Base plate of a gramophone motor that hangs under a wooden board. Datum: spindle axis and board-side face, z away from the board, mm.

- Board: M6 screws at (69, −70), (0, 62), (−69, −70).
- Spindle: 8.96 journal, shoulder at z 8.7.
- Bracket foot: seat at z 10, x −89 to −40, y −78 to −20; countersunk M6 screws from the board side at (−81, −33), (−62, −51); 4 mm dowels at (−52, −32), (−54, −72).
- Governor: axis 46° from x at z 35, sweeping 26 mm radius. Its 4.96 bushes, centred at z 34.7, sit at (−4.3, −35.5) and (79.0, 50.9), each locked by an M2.5 screw from above.
- Speed rod: 5 mm, z 16, square to the governor, carried at (29.7, 61.7) and (82.9, 10.3). Its fork stops at (58, 29), z 6; its spring's leg presses at (93, 27), z 8.

A 100 N crank pull reaches the foot. Indoors; 20,000 a year.

The plate holds five bearings at odd angles and heights, so I cast it in grey iron with the uprights in one piece. Sand casting suits the volume, and the spindle can run directly in the iron.

The floor is 4 mm, stiffened by an 8 mm high rim and three ribs from the spindle boss. The ribs top out at z 7, below the governor's sweep at z 9. The rim also gives the spring's leg its seat at z 8.

Posts and lugs are 6 mm thick and drafted, with rounded edges; the posts have gussets, and the front one has a fillet round its foot. The post bores are 5 mm for the bushes, and the lugs are bored 5.2 mm so that the rod rocks freely. A small cast block stops the fork.

The spindle boss reaches 6 mm past the board face, giving a 14.5 mm long bearing. Three pads stand 1 mm proud, so only they need milling flat for the board. The foot's seat is milled at z 10. Paint covers the unmachined surfaces.

The model, in FreeCAD:

```python
"""Plate."""

import FreeCAD as App
import Part
from FreeCAD import Vector
from math import acos, atan2, copysign, cos, degrees, hypot, radians, sin, tan

LEFT, RIGHT, FRONT, BACK = -93, 95, -81, 71
FLOOR, RIM, RIM_W, SEAT, DRAFT = 4, 8, 4.5, 10, 2
MOUNTS = [(69, -70), (0, 62), (-69, -70)]  # M6, for the motor board
MOUNT_PAD, WELL_D, WELL_Z, NECK = 1, 20, 8.5, 6
FOOT_SCREWS = [(-81, -33), (-62, -51)]
DOWELS, DOWEL_SUNK = [(-52, -32), (-54, -72)], 7  # shut in between blind holes
POSTS, POST_T, LUGS, LUG_T = (-28.5, 91.5), 6, (-43, 31), 6
NOTCH, WINDOW, RIBS = (51.5, 35), (44.5, 19.5), ((-42, 92), (-136, 58), (138, 57))
SPOT_D = 12.7
SPOT_H = 0.3
SINK_D = 13.6
DOWEL_D = 4
DOWEL_FIT = 0.01
LUG_BORE = 5.2
GEAR = dict(module=1.25, teeth=27, helix=23, pressure_angle=14.5, shift=0.4, backlash=0.1, topped=1.1)
GOV_WORM = dict(wheel=GEAR, starts=2, d=7.8, root=4.7, play=0.2, start=-7, end=10.5)


def centres(w):
    """From a worm's axis to its wheel's."""
    g, angle = w["wheel"], radians(abs(w["wheel"]["helix"]))
    return round(g["module"] / 2 * (g["teeth"] / cos(angle) + w["starts"] / sin(angle)), 2)


SPINDLE_D = 9
GOV_A, GOV_Z = 46, 35
BUSH_D = 5
ECCENTRIC = 0.3  # of the bushes' bores: turning them sets the depth of the mesh
ROD_S = 65
ROD_Z = 16
TILT = 2
FORK_OFF = 4
HEEL = 10


def polar(r, a):
    return r * cos(radians(a)), r * sin(radians(a))


def frame(origin, x, z):
    """A placement from its origin and the directions of its x and z."""
    return App.Placement(origin, App.Rotation(x, z.cross(x), z, "ZXY"))


UP = Vector(0, 0, 1)
S = Vector(*polar(1, GOV_A), 0)  # along the governor
T = S.cross(UP)  # across it
GOV = frame(Vector(*polar(centres(GOV_WORM), GOV_A - 90), GOV_Z), UP, S)  # up, t, s
ROD = frame(GOV.multVec(Vector(ROD_Z - GOV_Z, 0, ROD_S)), S, T)  # s, up, t


def plan(s, t):
    """x and y of a place beside the governor."""
    p = GOV.multVec(Vector(0, t, s))
    return p.x, p.y


def rounded(corners, inset=0):
    """A wire from anticlockwise corners (x, y) or (x, y, radius), drawn in by the inset."""
    points = [Vector(*c[:2], 0) for c in corners]
    turns = []
    for i, c in enumerate(corners):
        before = points[i] - points[i - 1]
        after = points[(i + 1) % len(points)] - points[i]
        a, b = [Vector(-v.y, v.x, 0).normalize() for v in (before, after)]  # square to the sides, inwards
        mitre = (a + b) * (1 / (1 + a.dot(b)))
        if len(c) == 3:
            r = copysign(c[2], before.cross(after).z)
            centre = points[i] + mitre * r
            turns.append([centre - v * (r - inset) for v in (a, (a + b).normalize(), b)])
        else:
            turns.append([points[i] + mitre * inset])
    edges = []
    for i, turn in enumerate(turns):
        edges.append(Part.LineSegment(turns[i - 1][-1], turn[0]).toShape())
        if len(turn) == 3:
            edges.append(Part.Arc(*turn).toShape())
    return Part.Wire(edges)


def drafted(corners, z, height, draft):
    """A solid on corners at z, narrowing over its height."""
    start = rounded(corners)
    end = rounded(corners, abs(height) * tan(radians(draft)))
    start.translate(Vector(0, 0, z))
    end.translate(Vector(0, 0, z + height))
    return Part.makeLoft([start, end], True, True)


def drill(body, at, along, d, depth, point=True):
    """Cuts a drilled hole at each of a list of places."""
    for p in at:
        hole = Part.makeCylinder(d / 2, depth, p, along)
        if point:
            hole = hole.fuse(Part.makeCone(d / 2, 0, 0.3 * d, p + along * depth, along))
        body = body.cut(hole)
    return body


def standing(place, base, height, top, thick):
    """A drafted post or lug with a round top; the placement's y is up, from the floor."""
    x, y = polar(top, degrees(acos(top / hypot(base, height)) - atan2(height, base)))
    grow = (height + top) * tan(radians(1.2))
    section = Part.Face(rounded([(0, -thick / 2 - grow), (height + top + 1, -thick / 2), (height + top + 1, thick / 2), (0, thick / 2 + grow)]))
    section.Placement = frame(Vector(-base - 1, 0, 0), Vector(0, 1, 0), Vector(1, 0, 0))
    left, right = Vector(-x, height + y, -thick), Vector(x, height + y, -thick)
    sides = Part.makePolygon([left, Vector(-base, 0, -thick), Vector(base, 0, -thick), right])
    arc = Part.Arc(right, Vector(0, height + top, -thick), left).toShape()
    post = Part.Face(Part.Wire(sides.Edges + [arc])).extrude(Vector(0, 0, 2 * thick))
    post = post.common(section.extrude(Vector(2 * (base + 1), 0, 0)))
    post = post.makeFillet(1.2, [e for e in post.Edges if e.CenterOfMass.y > 1 and abs(e.CenterOfMass.z) > 1])
    post.Placement = place
    return post


def notch(inset):
    """Corners of the notch in the right edge, where the speed rod leaves the plate."""
    (x, y), right = plan(NOTCH[0] - inset, NOTCH[1] - inset), RIGHT - inset
    return [(right, y - (right - x) / tan(radians(GOV_A)), 8 - inset), (x, y, 3 + inset), (right, y + (right - x) * tan(radians(GOV_A)), 8 - inset)]


SEAT_FACE = [(-89, -20, 3), (-85, -46), (-72, -78, 3), (-39.5, -78, 3), (-41, -20, 3)]


def plate_casting():
    outline = [(LEFT, FRONT, 7), (RIGHT, FRONT, 7), *notch(0), (RIGHT, BACK, 8), (LEFT, BACK, 7)]
    left, right, front, back, lug = LEFT + RIM_W, RIGHT - RIM_W, FRONT + RIM_W, BACK - RIM_W, 7
    (x0, y0), (x1, y1) = MOUNTS[:2]
    trays = [[(-35, front, 2.5), (x0 - lug, front, 2.5), (x0 - lug, y0 + lug, 6), (right, y0 + lug, 3), *notch(RIM_W), (right, back, 4),
              (x1 + lug, back, 2.5), (x1 + lug, y1 - lug, 6.5), (x1 - lug, y1 - lug, 6.5), (x1 - lug, back, 2.5), (-39, back, 3)],
             [(left, -17, 3), (-45, -17, 3), (-45, back, 3), (left, back, 3)]]

    ring = Part.Face(rounded([(0, -NECK), (9, -NECK, 1), (9.5, 0, 2), (12.5, 0.5), (12.5, 1), (15, 1), (15, FLOOR - 0.1), (12.3, FLOOR + 0.1, 2), (12, SEAT), (0, SEAT)]))
    ring.rotate(Vector(0, 0, 0), Vector(1, 0, 0), 90)
    ribs = ring.revolve(Vector(0, 0, 0), UP, 360)
    for a, length in RIBS:
        rib = Part.Face(rounded([(-4.5, 0), (4.5, 0), (4.5, 0.9), (2.4, 1.1, 1.5), (1.8, 4, 1.8), (-1.8, 4, 1.8), (-2.4, 1.1, 1.5), (-4.5, 0.9)]))
        along = Vector(*polar(1, a), 0)
        rib.Placement = frame(Vector(*polar(WELL_D / 2, a), FLOOR - 1), Vector(*polar(1, a + 90), 0), along)
        ribs = ribs.fuse(rib.extrude(along * (length - WELL_D / 2)))

    uprights = []
    for s, side in zip(POSTS, (-1, 1)):
        foot = Vector(*plan(s, 0), FLOOR - 1)
        uprights.append(standing(frame(foot, -T, S), 18, GOV_Z + 1 - foot.z, 5, POST_T))
        low, high = [
            rounded([(0, -thick / 2), (reach, -thick / 2, 1.5), (reach, thick / 2, 1.5), (0, thick / 2)])
            for reach, thick in ((17, 5), (2.5, 3.8))
        ]
        high.translate(Vector(0, 0, GOV_Z - 6 - foot.z))
        gusset = Part.makeLoft([low, high], True)
        gusset.Placement = frame(foot, S * side, UP)
        uprights.append(gusset)
    for t in LUGS:
        uprights.append(standing(frame(Vector(*plan(ROD_S, t), FLOOR - 1), S, T), 9.5, ROD_Z - FLOOR + 1, 7.5, LUG_T))
    heel = ROD.multVec(App.Rotation(Vector(0, 0, 1), TILT).multVec(Vector(-FORK_OFF, -HEEL, 0)))
    stop = Part.Face(rounded([(-0.1, -3), (7, -3), (5, 2, 1), (0.07, 2, 1)]))  # stop for the fork's heel
    stop.Placement = frame(heel - T * 3, S, T)
    uprights.append(stop.extrude(T * 6))

    plate = drafted(outline, 0, RIM, DRAFT)
    for tray in trays:
        plate = plate.cut(drafted(tray, RIM, FLOOR - RIM, 5))
    level = [e for e in plate.Edges if e.BoundBox.ZMin > FLOOR - 0.01 and e.BoundBox.ZLength < 0.01]
    plate = plate.makeFillet(1.4, level)
    plate = plate.fuse(drafted(SEAT_FACE, RIM - 1, SEAT - RIM + 1, DRAFT))
    for x, y in MOUNTS:
        plate = plate.fuse(Part.makeCone(7, 7.2, MOUNT_PAD, Vector(x, y, -MOUNT_PAD)))
    window = drafted([(-9, -6.5, 2.5), (9, -6.5, 2.5), (9, 6.5, 2.5), (-9, 6.5, 2.5)], 0, RIM, -DRAFT)
    window.Placement = frame(Vector(*plan(*WINDOW), -0.1), S, UP)
    plate = plate.cut(window)
    for upright in uprights:
        plate = plate.fuse(upright)
    x, y = plan(POSTS[0], 0)
    feet = []
    for e in plate.Edges:
        c = e.CenterOfMass
        if abs(c.x - x) < 20 and abs(c.y - y) < 20 and abs(c.z - FLOOR) < 0.01:
            feet.append(e)
    plate = plate.makeFillet(2.5, feet)
    return plate.fuse(ribs).removeSplitter()


plate = plate_casting()
plate = plate.cut(Part.makeCylinder(SPINDLE_D / 2, SEAT + NECK + 2, Vector(0, 0, -NECK - 1)))
plate = plate.cut(Part.makeCylinder(WELL_D / 2, SEAT - WELL_Z, Vector(0, 0, WELL_Z)))
plate = drill(plate, [Vector(x, y, -MOUNT_PAD) for x, y in MOUNTS], UP, 6, SEAT + MOUNT_PAD)
plate = drill(plate, [Vector(*MOUNTS[0], RIM)], -UP, SPOT_D, SPOT_H, False)
for x, y in FOOT_SCREWS:  # ISO 10642 M6
    screw = Part.makeCylinder(3.3, SEAT + 1, Vector(x, y, 0))
    plate = plate.cut(screw.fuse(Part.makeCone(SINK_D / 2, 0, SINK_D / 2, Vector(x, y, 0))))
plate = drill(plate, [Vector(x, y, SEAT) for x, y in DOWELS], -UP, DOWEL_D - DOWEL_FIT, DOWEL_SUNK + 0.5)
plate = drill(plate, [GOV.multVec(Vector(-ECCENTRIC, 0, s - POST_T)) for s in POSTS], S, BUSH_D, 2 * POST_T, False)
plate = drill(plate, [GOV.multVec(Vector(0, 0, s)) for s in POSTS], UP, 2.5, 8)
plate = drill(plate, [ROD.multVec(Vector(0, 0, t - POST_T)) for t in LUGS], T, LUG_BORE, 2 * POST_T, False)

result = plate
Part.show(result)
```
